- The side arm of a pair of eyeglasses, from hinge to ear.
- Datum: centre of the front end, on the inner face; x outward, y rearward, z up.
- The front end butts against a strip 4.6 mm high whose outside is at x 1. This contact stops the opening.
- A hinge half is soldered to the inner face from y 1.45 to 4, 3 mm high.
- A plastic tip is pushed over the rear and, once bent, reaches from y 65.5 to 128. It is 3.2 mm thick and 3.6 mm high at its narrowest, and needs 0.7 mm of plastic all round.
- From about y 67 the arm curves gently toward the head, and round about y 97 it turns down 35 degrees behind the ear. Opticians re-bend it there.
- 1 N outward or upward at the rear end must leave no set. Spreading that end by 10 mm should take 0.2 to 1 N.
- Exposed to sweat and rain.
- 50,000 a year, and 50,000 mirrored.

The arm is also the spring that holds the head, so I make it from 1 mm half-hard 301 stainless strip. By beam sums it gives about 12 mm per newton, so 10 mm takes about 0.8 N.

The blade starts 4.6 mm high with a square end, to match the part it stops against. Its top stays straight, and from 36 mm back the lower edge rises until the blade is 3.4 mm high. There it narrows to a core 1.5 mm high, which leaves about 1 mm of plastic round it. The core's root is the highest stressed place: 63 / (1.5 × 1² / 6) = 252 MPa at 1 N outward, against a yield of about 760. Fillets of 0.45 mm ease the step.

It is blanked flat and straight, so one die serves both hands. The 35-degree bend, at 24 mm radius, and the 140 mm curve toward the head are made once the tip is on, because a bent core would not enter a close bore.

CAD program (FreeCAD, mm):

```python
"""Left temple."""

from math import asin, atan2, cos, radians, sin, tan

import FreeCAD as App
import Part
from FreeCAD import Vector

STRIP_T, STRIP_H = 1, 4.6    # the temple's edges are buffed round
TAPER_START, TAPER_R, BLADE_L, BLADE_END_H = 36, 60, 65.5, 3.4
CORE_W, CORE_ROOT, CORE_FILLET, CORE_L = 1.5, 2, 0.45, 60    # hidden in the tip; buffed, not swaged round
KNEE, KNEE_R, DROP = 30, 24, 35
CURVE_R, CURVE_TILT, CURVE_ANGLE = 140, 30, 24    # about an axis square to the drop
ROOT = Vector(STRIP_T / 2, BLADE_L + CORE_ROOT, (STRIP_H - BLADE_END_H) / 2)
CURVE = App.Placement(ROOT, App.Rotation(Vector(1, 0, 0), -CURVE_TILT))


def dropped(y, z):
    """Where a point of the straight tip lies once it is bent down at the knee."""
    if y <= KNEE:
        return Vector(0, y, z)
    a = radians(DROP)
    return Vector(0, KNEE + (y - KNEE) * cos(a) + z * sin(a), z * cos(a) - (y - KNEE) * sin(a))


def make_core_outline():
    """The edges of the core, seen from the side, with its root at the origin."""
    w = CORE_W / 2
    half = radians(DROP / 2)
    bend = KNEE_R * tan(half)    # from the knee to either end of its arc

    def mid_knee(z):
        r = KNEE_R + z
        return Vector(0, KNEE - bend + r * sin(half), r * cos(half) - KNEE_R)

    top = [dropped(y, w) for y in (-2 * CORE_ROOT, KNEE - bend, KNEE + bend, CORE_L)]
    bottom = [dropped(y, -w) for y in (-2 * CORE_ROOT, KNEE - bend, KNEE + bend, CORE_L)]
    curves = [
        Part.LineSegment(top[0], top[1]),
        Part.Arc(top[1], mid_knee(w), top[2]),
        Part.LineSegment(top[2], top[3]),
        Part.Arc(top[3], dropped(CORE_L + w, 0), bottom[3]),
        Part.LineSegment(bottom[3], bottom[2]),
        Part.Arc(bottom[2], mid_knee(-w), bottom[1]),
        Part.LineSegment(bottom[1], bottom[0]),
        Part.LineSegment(bottom[0], top[0]),
    ]
    return [curve.toShape() for curve in curves]


def make_blade():
    """The flat blade, tapered from below."""
    top = STRIP_H / 2
    slope = atan2(STRIP_H - BLADE_END_H, BLADE_L - TAPER_START)
    bend = TAPER_R * tan(slope / 2)
    arc_start = Vector(0, TAPER_START - bend, -top)
    arc_mid = arc_start + Vector(0, TAPER_R * sin(slope / 2), TAPER_R * (1 - cos(slope / 2)))
    arc_end = Vector(0, TAPER_START + bend * cos(slope), -top + bend * sin(slope))
    arc = Part.Arc(arc_start, arc_mid, arc_end).toShape()
    rest = Part.makePolygon([
        arc_end,
        Vector(0, BLADE_L, top - BLADE_END_H),
        Vector(0, BLADE_L, top),
        Vector(0, 0, top),
        Vector(0, 0, -top),
        arc_start,
    ])
    return Part.Face(Part.Wire([arc] + rest.Edges)).extrude(Vector(STRIP_T, 0, 0))


def make_curved_core():
    """The part of the core that follows the curve, its edges square to the curved wall."""
    outer_r = CURVE_R + STRIP_T / 2
    angle = 1.5 * CURVE_ANGLE

    # The outline on two planes, one on either side of the wall, joined by lines square to the axis
    near = CURVE_R * cos(radians(angle))
    far = CURVE_R + STRIP_T
    spread = App.Matrix()
    spread.scale(Vector(far / near, far / near, 1))
    untilt = CURVE.Rotation.inverted()
    steps = 40
    near_edges = []
    for edge in make_core_outline():
        first, last = edge.ParameterRange
        points = []
        for i in range(steps + 1):
            p = untilt.multVec(edge.valueAt(first + (last - first) * i / steps))
            points.append(Vector(near, near * tan(asin(p.y / outer_r)), p.z))
        curve = Part.BSplineCurve()
        curve.interpolate(points)
        near_edges.append(curve.toShape())
    far_edges = [edge.transformGeometry(spread) for edge in near_edges]

    faces = [Part.makeRuledSurface(a, b) for a, b in zip(near_edges, far_edges)]
    faces += [Part.Face(Part.Wire(near_edges)), Part.Face(Part.Wire(far_edges))]
    outline = Part.Solid(Part.Shell(faces))

    base = Vector(0, 0, -30)
    wall = Part.makeCylinder(outer_r, 60, base, Vector(0, 0, 1), angle).cut(
        Part.makeCylinder(outer_r - STRIP_T, 60, base)
    )
    core = wall.common(outline)
    core.Placement = CURVE * App.Placement(Vector(-CURVE_R, 0, 0), App.Rotation())
    return core


def make_left_temple():
    """A flat blade whose square end is the opening stop, and a core for the tip."""
    core_root = Part.makeBox(
        STRIP_T, 4 * CORE_ROOT, CORE_W,
        Vector(0, ROOT.y - 2 * CORE_ROOT, ROOT.z - CORE_W / 2),
    )
    flat = make_blade().fuse(core_root).removeSplitter()
    edges = [
        e for e in flat.Edges
        if abs(e.CenterOfMass.y - BLADE_L) < 0.1
        and abs(e.tangentAt(e.FirstParameter).x) > 0.999
    ]
    flat = flat.makeFillet(CORE_FILLET, edges)
    beyond = Part.makeBox(60, 100, 60, Vector(-30, 0, -30))
    beyond.Placement = CURVE
    return flat.cut(beyond).fuse(make_curved_core()).removeSplitter()


result = make_left_temple()
Part.show(result)
```
